- Joins a robot arm's upright shoulder plate to the turntable that swings it.
- Datum: the turntable's axis and its top face, z = 0.
- Turntable: 200 mm in diameter, with twelve M5 threads on a 144 mm circle, the first at 15 degrees. Eight M6 screw heads, 6 mm high, stand on it on a 32 mm circle.
- Shoulder plate: 120 mm wide (x = ±60) and 16 mm thick (y = 0 to 16). Its lower edge has M6 threads at x = ±31 and ±54, y = 8.
- Two 4 mm dowels at x = ±42.5, y = 8 line up all three pieces.
- The shoulder drive tips the plate about y with up to 120 Nm.
- Outdoors, in sight.
- One is needed a year.

The shoulder plate can only be screwed on from below, and that side is hidden once the arm stands on the turntable. So the foot is a separate disc: it is screwed to the plate on the bench, then to the turntable from above.

It is 160 mm across, turned from aluminium 6061-T6. The twelve outer screws lie clear of the plate's corners and can be reached with a key. A 46 mm bore goes round the turntable's screw heads, which reach out to 42 mm. The heads are 6 mm high and the plate stands across them, so the disc is 7 mm thick and leaves 1 mm.

The four M6 screws are countersunk, flush with the underside. Tipping about the plate's edge with 120 Nm pulls the outermost one with about 620 N. The dowels are pressed into the foot and take alignment off the screws. Holes are drilled on the mill, the two for the dowels are reamed to 3.98 mm, and the disc is anodised.

Rain that runs down the plate gets into the bore. Without a drain it would stand there up to 7 mm deep and cover the turntable's screw heads. So the underside has a groove 4 mm wide and 2 mm deep at x = 0, from the bore to the rim on both sides. It is milled in the same clamping as the countersinks.

CAD program (FreeCAD, mm):

```python
"""Foot."""

import FreeCAD as App
import Part
from FreeCAD import Vector

WALL = 16
FOOT_D = 160
FOOT_T = 7
FOOT_PCD = 144
PLATE_SCREW_X = (-54, -31, 31, 54)
DOWEL = (4, 24)
DOWEL_X = 42.5
DRAIN = (4, 2)  # width and depth of the groove that lets rain out of the bore
CLEAR = {2: 2.4, 3: 3.4, 4: 4.5, 5: 5.5, 6: 6.6, 8: 9}
HEADS = {"ISO4762": {2: (3.8, 2), 3: (5.5, 3), 4: (7, 4), 5: (8.5, 5), 6: (10, 6), 8: (13, 8)},
         "ISO7380": {3: (5.7, 1.65), 4: (7.6, 2.2), 6: (10.5, 3.3), 8: (14, 4.4)},
         "ISO10642": {3: (6.72, 1.86), 5: (11.2, 3.1), 6: (13.44, 3.72)}}
SIDES = (-1, 1)


def circle_of(count, d, start=0, z=0):
    turns = [App.Rotation(Vector(0, 0, 1), start + 360 * k / count) for k in range(count)]
    return [turn.multVec(Vector(d / 2, 0, z)) for turn in turns]


def drill(places, d, deep):
    return [Part.makeCylinder(d / 2, deep, place) for place in places]


def countersink(places, d, deep):
    wide, high = HEADS["ISO10642"][d]
    heads = [Part.makeCone(wide / 2, d / 2, high, place) for place in places]
    return drill(places, CLEAR[d], deep) + heads


def turn(points):
    """Revolves the half section (r, z) about z."""
    outline = Part.makePolygon([Vector(0, r, z) for r, z in [*points, points[0]]])
    return Part.Face(outline).revolve(Vector(0, 0, 0), Vector(0, 0, 1), 360)


def sleeve(bore, d, z0, z1, lead=0.5):
    """The half section of a ring with broken edges."""
    a, b = bore / 2, d / 2
    return [(a + lead, z0), (b - lead, z0), (b, z0 + lead), (b, z1 - lead), (b - lead, z1), (a + lead, z1), (a, z1 - lead), (a, z0 + lead)]


FOOT_SCREWS = circle_of(12, FOOT_PCD, 15)
PLATE_SCREWS = [Vector(x, WALL / 2, 0) for x in PLATE_SCREW_X]
DOWELS = [Vector(s * DOWEL_X, WALL / 2, 0) for s in SIDES]

piece = turn(sleeve(46, FOOT_D, 0, FOOT_T))
cuts = drill(FOOT_SCREWS, CLEAR[5], FOOT_T)
cuts += countersink(PLATE_SCREWS, 6, FOOT_T)
cuts += drill(DOWELS, DOWEL[0] - 0.02, FOOT_T)
cuts.append(Part.makeBox(DRAIN[0], FOOT_D + 2, 2 * DRAIN[1],
                         Vector(-DRAIN[0] / 2, -FOOT_D / 2 - 1, -DRAIN[1])))  # centred on the underside, so half its height cuts
for tool in cuts:
    piece = piece.cut(tool)

result = piece.removeSplitter()
Part.show(result)
```
